One slim shaft extends a servo's output downward, carries an idling gear, runs in the lower bush and turns the position sensor. Heights are from the top of the bush, which is 2 mm long with a 1.5 mm bore. The gear has a 1.4 mm bore and must rest at 1.15; a neighbouring wheel's rim passes 1.21 mm from the axis just below it. The output's 1.35 mm socket opens at 4.0 and becomes a D at 5.5, its flat 0.495 mm off axis; the sensor's rotor, a 1.47 mm D hole with the same flat, lies from -5.1 to -3.8 and may take no thrust. The bush reacts 22 N sideways and 40 N of downward push, in dust and damp, and sensor and output must agree without play. Yearly need: 100,000.

Bending sets the material. From the bush's middle to the socket's mouth is 5 mm, so 22 N gives 110 N mm. On a 1.36 mm round section that is 445 MPa, which hardened 420 stainless carries, and it resists damp.

The shaft is headed from wire with its collar, hardened and ground. The collar is 2.1 mm across: it carries the gear at 1.15, passes the 40 N to the bush, and clears the neighbour's rim by 0.16 mm. The journal is 1.48 mm and the gear's axle 1.38, each with 0.02 mm of play.

The top end is pressed into the socket by 0.01 mm. Its flat starts only 1.5 mm inside, so the section at the mouth, where bending is greatest, stays round. The lower flat runs 0.4 mm past the rotor, so its step never pushes on the sensor. Both flats face the same way and are ground in one holding, which keeps sensor and output in line.

The model, in CadQuery:

```python
"""Sensor shaft. Hardened and ground. It runs in the deck's bush, and its collar carries gear 2, the idling one, and hands a push on the output to that bush.
The solid's z = 0 is the shaft's lower end, 5.3 mm below the bush's top. DECK, which is the bush's top, and the names ending in _Z are heights from the servo's base"""

import cadquery as cq

DECK = 15
SEAT_Z = 12.2
PAD_H = 0.15
FACE_1 = 0.8
FACE_2 = 1
FACE_3 = 1.4
GEAR_GAP = 0.2
END_PLAY = 0.1
GEAR_1_Z = DECK + PAD_H
GEAR_2_Z = GEAR_1_Z + FACE_1 + GEAR_GAP
GEAR_3_Z = GEAR_2_Z + FACE_2 + GEAR_GAP + END_PLAY / 2  # gear 2 also floats with the output
OUTPUT_Z = GEAR_3_Z + FACE_3 + GEAR_GAP
SENSOR_BORE = 1.4
RUNNING_PLAY = 0.02
BUSH_BORE = 1.5
SENSOR_D, SENSOR_JOURNAL_D, SENSOR_COLLAR_D = SENSOR_BORE - RUNNING_PLAY, BUSH_BORE - RUNNING_PLAY, 2.1
SENSOR_FLAT, SENSOR_CHAMFER = 0.5, 0.2
SOCKET_D, SOCKET_PRESS = 1.35, 0.01  # the sensor shaft is pressed into the output, so that it reads without play
SOCKET_ROUND, SOCKET_KEYED = 1.5, 1.4  # the round mouth takes the bending; the flat begins behind it, and its step is the stop
POT_H = 2.6
ROTOR_H = 1.3
POT_Z = SEAT_Z - POT_H
ROTOR_Z = POT_Z + 0.3
SENSOR_Z = POT_Z + 0.1
SENSOR_L = OUTPUT_Z + SOCKET_ROUND + SOCKET_KEYED - SENSOR_Z
SENSOR_FLOAT = 0.4  # the flat runs on this much above the rotor, which so takes no thrust
SENSOR_FLATS = [(0, ROTOR_Z + ROTOR_H + SENSOR_FLOAT - SENSOR_Z), (SENSOR_L - SOCKET_KEYED, SENSOR_L)]


def sensor_profile(stock=0.0):
    """The sensor shaft as (radius, z), from its lower end up; stock lies on the faces that are ground."""
    journal, axle, collar, c = SENSOR_JOURNAL_D / 2 + stock, SENSOR_D / 2 + stock, SENSOR_COLLAR_D / 2, SENSOR_CHAMFER + stock
    low, high = DECK - SENSOR_Z - stock, GEAR_2_Z - SENSOR_Z + stock
    tip, mouth = (SOCKET_D + SOCKET_PRESS) / 2 + stock, OUTPUT_Z - SENSOR_Z
    return [(journal - c, 0), (journal, c), (journal, low), (collar, low), (collar, high), (axle, high), (axle, mouth - GEAR_GAP), (tip, mouth),
            (tip, SENSOR_L - c), (tip - c, SENSOR_L)]


shaft = (
    cq.Workplane("XZ")
    .polyline([(0, 0), *sensor_profile(), (0, SENSOR_L)])
    .close()
    .revolve(360, (0, 0, 0), (0, 1, 0))
)
for low, high in SENSOR_FLATS:
    shaft = shaft.cut(
        cq.Workplane("XY", origin=(SENSOR_FLAT, 0, low))
        .box(SENSOR_D, 2 * SENSOR_D, high - low, centered=(False, True, False))
    )

result = shaft
```
